In the pivot of a slab lifter's tilting pad, one part slides over a square cross bar and ties the cylinder's crank to the two uprights that carry the pad, so that tilt torque doesn't pass through the bar. Along the bar from the part's middle, the 12 mm thick crank is centred at 0 and the uprights, 8 mm thick, at 48.5 mm to each side; the bar is nominally 50 mm square, at most 50.5 mm with 4.8 mm corners, must slide in during assembly, and has a hole for an M10 screw on its underside, 25 mm left of the middle. The cylinder can push with 2,513 N on a radius of 141 mm, which is 354 N m if the pad jams; the lifter works in wet dust, and 300 are built a year.

Crank and uprights must turn as one, and a closed tube is stiff in twist. I use square S355 tube, 57 mm outside, sawn to 116 mm and welded to all three plates. If one upright took the full 354 N m, the shear would be 354,000 / (2 x 2,869 x 3.1) = 20 MPa, from the area inside the wall's middle line and the 3.1 mm wall.

The uprights' outer faces lie 52.5 mm from the middle, so each end stands 5.5 mm beyond them and leaves room for a weld.

Welding draws the tube in. Its inside is therefore broached afterwards, to 50.8 mm, which lets the largest bar through with 0.3 mm to spare. The welded piece is then zinc-plated against the wet dust; 0.01 mm on each face still leaves 0.28 mm.

One wall has a 10.5 mm hole for the lock screw, 25 mm from the middle. That is halfway between crank and upright, so a 16 mm head has 11 mm free on both sides.

The part in build123d (millimetres):

```python
"""Crank socket. Origin: its middle; z runs along the bar to the right, y upward."""

from build123d import *

BAR_CUT = 50.8
LOCK_HOLE = 10.5
SOCKET = 57
SOCKET_R = 8
SOCKET_L = 116
CRANK_SCREW_X = -25
Y = Vector(0, 1, 0)
UP = (Align.CENTER, Align.CENTER, Align.MIN)


def on(at, way, x=None):
    """A place whose z axis points along way."""
    return Plane(Vector(at), x_dir=x, z_dir=way).location


def drill(at, way, d, deep, point=False):
    """A hole in the piece being built; a blind one ends in the drill's point."""
    with Locations(on(at, way)):
        Cylinder(d / 2, deep, align=UP, mode=Mode.SUBTRACT)
        if point:
            with Locations((0, 0, deep)):
                Cone(d / 2, 0, 0.3 * d, align=UP, mode=Mode.SUBTRACT)


def box_section(w, h, wall, r, plane=Plane.XY):
    with BuildSketch(plane) as outline:
        RectangleRounded(w, h, r)
        RectangleRounded(w - 2 * wall, h - 2 * wall, r - wall, mode=Mode.SUBTRACT)
    return outline.sketch


with BuildPart() as socket:
    extrude(box_section(SOCKET, SOCKET, (SOCKET - BAR_CUT) / 2, SOCKET_R), SOCKET_L / 2, both=True)
    drill((0, 0, CRANK_SCREW_X), -Y, LOCK_HOLE, SOCKET)

result = socket.part
```
